Two actuators in a robot hand swing on their rear eyes. Each eye needs a pin, so 4,000 a year.
- The eye is 4 mm thick with a 3 mm bore, and turns on the pin by some degrees at every stroke.
- It sits in a fork with a 4.2 mm gap. The near cheek is 2.2 mm thick and bored 3 mm.
- The far cheek is 3.7 mm thick in one fork and 3.3 mm in the other. Nothing can be fitted or held on its outer side.
- In the fork with the 3.3 mm cheek, the pin's head sits in a round recess, 4.2 mm across and 1.1 mm deep. The near cheek's 2.2 mm are what is left under it.
- The load is 150 N at stall, in both directions.
- The fork must not be squeezed onto the eye.
- The pin has to come out with a screwdriver for service, and must not work loose.

With the far side out of reach, the pin has to fasten itself from its head. It has three steps: a 2.98 mm shank on which the eye turns, a 2.38 mm pilot that carries the load into the far cheek, and an M1.6 thread behind it.

The pilot's end tightens on the floor of its bore. The head then stands 0.1 mm off the near cheek, so however hard the pin is tightened, the fork isn't drawn together. The thread only holds the pin in, and doesn't carry the actuator's pull.

The weakest shear plane is at the pilot: 75 N / 4.45 mm² = 17 MPa. The head is 4 mm across, with a 0.5 mm slot. I turn the pin from 420 stainless, then harden and grind it for the turning eye. Thread locker keeps it in place, and a screwdriver still undoes it.

CAD program (CadQuery, mm):

```python
"""Eye pin."""

import cadquery as cq

PIN_THREAD, PIN_PLAY, HEAD_GAP = 1.6, 0.02, 0.1
PILOT_BORE, PILOT_DEEP, PILOT_SPARE = 2.4, 0.5, 0.1  # the pilot is so much longer than its bore
RUN_OUT = 0.8
THREAD_L = 2.4
THREAD_START = PILOT_DEEP + RUN_OUT
FAR_CHEEK = THREAD_START + THREAD_L
HEAD_H = 0.8
SLOT_W = 0.5
SLOT_DEEP = 0.4
EYE_BORE = 3
EYE_HALF = 2
EYE_HEAD_D = 4
SIDE_PLAY = 0.1  # each side of a tongue in its fork
CLEVIS_HALF = 4.3

grip, reach, bore, head = CLEVIS_HALF + EYE_HALF + SIDE_PLAY, FAR_CHEEK, EYE_BORE, EYE_HEAD_D
shank, pilot, thread = (bore - PIN_PLAY) / 2, (PILOT_BORE - PIN_PLAY) / 2, PIN_THREAD / 2
step, shoulder, end = PILOT_SPARE - grip, -grip - PILOT_DEEP, -grip - reach

pin = (
    cq.Workplane("XZ")
    .polyline([(0, HEAD_H), (head / 2 - 0.2, HEAD_H), (head / 2, HEAD_H - 0.2), (head / 2, HEAD_GAP),
               (shank, HEAD_GAP), (shank, step), (pilot, step), (pilot, shoulder), (thread, shoulder),
               (thread, end + 0.25), (thread - 0.25, end), (0, end)])
    .close()
    .revolve(360, (0, 0), (0, 1))
)
slot = cq.Workplane("XY", origin=(0, 0, HEAD_H)).box(2 * head, SLOT_W, 2 * SLOT_DEEP)

result = pin.cut(slot)
```
